- The nose of a toy kitten is a push button; children press it hard, and the toy falls on it.
- Datum: centre of the nose, z = 0 at the seat on the back of the face, forward positive.
- Opening in the face: rounded, about 19.3 mm wide and 11.8 high at its front, slightly larger behind. The nose goes in from behind and must not come out in front.
- Switch behind it: plunger 3.5 mm across. At rest it is held at z = -7.95, already pressed 0.35 mm. It makes at 1.0 mm, bottoms at 1.6 and pushes back with 1.6 N.
- Two stop walls, 8 mm to each side and 6 mm high, end at z = -2.15. They, not the switch, must take a blow.
- Tip no further than z = 16.
- 100,000 a year.

The switch must make every time and never bottom. A flange 1.2 mm thick rests on the seat, which leaves 0.95 mm to the stop walls. With the 0.35 mm already pressed, the switch ends at 1.30 mm: 0.30 past its make point and 0.30 short of its end.

That flange stands 1.1 mm outside the nose's outline, so it also keeps the button in the face. Hard blows go from it straight into the walls.

The cap is about 18.7 x 11.3 mm and reaches z = 14.2. It is hollow, with walls of about 1.5 mm, so that the visible front doesn't sink. A cross-shaped stem runs back to the plunger, 3 mm across at its tip; a solid stem would mark the front badly. Ribs 1 mm thick at the back would still be likely to mark it: 0.6 degrees of draft on each side would bring them to 1.4 mm where they meet the 1.6 mm front, about 90% of it, and 60% is the usual limit. So they are 0.6 mm thick at the back, and 0.5 mm over the last millimetre to the plunger. With 0.5 degrees of draft on each side they reach 0.94 mm at the front, 59% of it. That is enough, as they carry only the switch's 1.6 N.

ABS gives a good visible surface. The piece opens along its travel, and the gate is on the hidden flange.

The part in CadQuery (millimetres):

```python
"""Nose button. The brief's datum lies at x = 0, y = 39, z = 36.8 here; y is up and z forward."""

import cadquery as cq
from math import cos, dist, hypot, radians, sin, tan

DRAFT = 0.75
STEM_DRAFT = 0.5
BOARD = 1.2
NOSE, NOSE_RADII, NOSE_SEAT = (0, 39), (5, 5.7, 8.6, 10.1, 7.1, 6, 6.1), 36.8  # radii at each 30 degrees
NOSE_CROWN = ((NOSE_SEAT - 0.5, 1), (42, 0.99), (45, 0.98), (47.5, 0.97), (50, 0.72), (51, 0.28), (51, 0.02))
MUZZLE_Z = 23
NOSE_SWITCH_H = 5
NOSE_PRELOAD = 0.35
NOSE_FLANGE = 1.2


def polar(r, angle, about=(0, 0)):
    return about[0] + r * cos(radians(angle)), about[1] + r * sin(radians(angle))


def faired(rows, count):
    """Rows at even steps on the smooth curve from the first to the last, drawn toward the others (a cubic B-spline)."""
    spans = len(rows) - 3
    knots = [0, 0, 0, *range(spans + 1), spans, spans, spans]

    def row_at(t):
        k = min(int(t), spans - 1)
        near = list(rows[k:k + 4])
        for level in (1, 2, 3):
            for j in range(3, level - 1, -1):
                share = (t - knots[k + j]) / (knots[k + j + 4 - level] - knots[k + j])
                near[j] = [a + (b - a) * share for a, b in zip(near[j - 1], near[j])]
        return near[3]

    fine = [row_at(spans * i / 400) for i in range(401)]
    run = [0]
    for a, b in zip(fine, fine[1:]):
        run.append(run[-1] + hypot(b[0] - a[0], max(abs(v - u) for u, v in zip(a[1:], b[1:]))))
    steps = [run[-1] * i / (count - 1) for i in range(count)]
    spots = [(min(sum(r <= s for r in run), 400), s) for s in steps]
    return [row_at(spans * (k - (run[k] - s) / (run[k] - run[k - 1])) / 400) for k, s in spots]


def looped(values, count):
    """The same for values that close in a ring."""
    out = []
    for i in range(count):
        k, t = divmod(i * len(values) / count, 1)
        weights = (1 - t) ** 3, 3 * t**3 - 6 * t * t + 4, -3 * t**3 + 3 * t * t + 3 * t + 1, t**3
        out.append(sum(w * values[(int(k) + j - 1) % len(values)] for j, w in enumerate(weights)) / 6)
    return out


def both_sides(radii):
    return [*radii, *radii[-2:0:-1]]


def outline(radii, centre, count=36):
    """Points of a closed outline, clockwise from the top, by its radii at even angles."""
    return [polar(r, 90 - 360 * i / count, centre) for i, r in enumerate(looped(radii, count))]


def stack(points, centre, profile, count=14):
    """Sections of one outline, at the heights and sizes of a profile."""
    reach = max(dist(p, centre) for p in points)
    rows = faired([(z, size * reach) for z, size in profile], count)
    return [[cq.Vector(centre[0] + (x - centre[0]) * r / reach, centre[1] + (y - centre[1]) * r / reach, z) for x, y in points] for z, r in rows]


def dome(grid):
    """The solid through closed sections that rise along z."""
    rings = [cq.Edge.makeSpline(ring, periodic=True, parameters=list(range(len(ring) + 1))) for ring in grid]
    return cq.Workplane(obj=cq.Solid.makeLoft([cq.Wire.assembleEdges([ring]) for ring in rings]))


def rib(at, size, foot, tip, angle=0, draft=DRAFT):
    """A drafted rectangular prism along z."""
    grown = 2 * abs(foot - tip) * tan(radians(draft))
    return (
        cq.Workplane("XY", origin=(*at, foot))
        .transformed(rotate=(0, 0, angle))
        .rect(size[0] + grown, size[1] + grown)
        .workplane(offset=tip - foot)
        .rect(*size)
        .loft(ruled=True)
    )


def nose_outline(more=0):
    return outline([r + more for r in both_sides(NOSE_RADII)], NOSE)


NOSE_STEM_END = MUZZLE_Z + BOARD + NOSE_SWITCH_H - NOSE_PRELOAD

nose = dome(stack(nose_outline(), NOSE, NOSE_CROWN, 18))

# flange behind the face
rim = nose_outline(1.1)[::-1]
flange = (
    cq.Workplane("XY", origin=(0, 0, NOSE_SEAT))
    .spline(rim, periodic=True, parameters=list(range(len(rim) + 1)), makeWire=True)
    .extrude(-NOSE_FLANGE)
)
nose = nose.union(flange)

hollow = ((NOSE_SEAT - 2, 1.03), (42, 1), (45, 0.985), (47, 0.96), (48.8, 0.7), (49.4, 0.3), (49.4, 0.02))
nose = nose.cut(dome(stack(nose_outline(-1.5), NOSE, hollow, 18)))

for turn in (0, 90):  # stem; where its ribs meet the front they are under 60% of its thickness
    nose = nose.union(rib(NOSE, (4.4, 0.6), 49.7, NOSE_STEM_END + 1, turn, draft=STEM_DRAFT))
    nose = nose.union(rib(NOSE, (3, 0.5), NOSE_STEM_END + 2, NOSE_STEM_END, turn))

result = nose
```
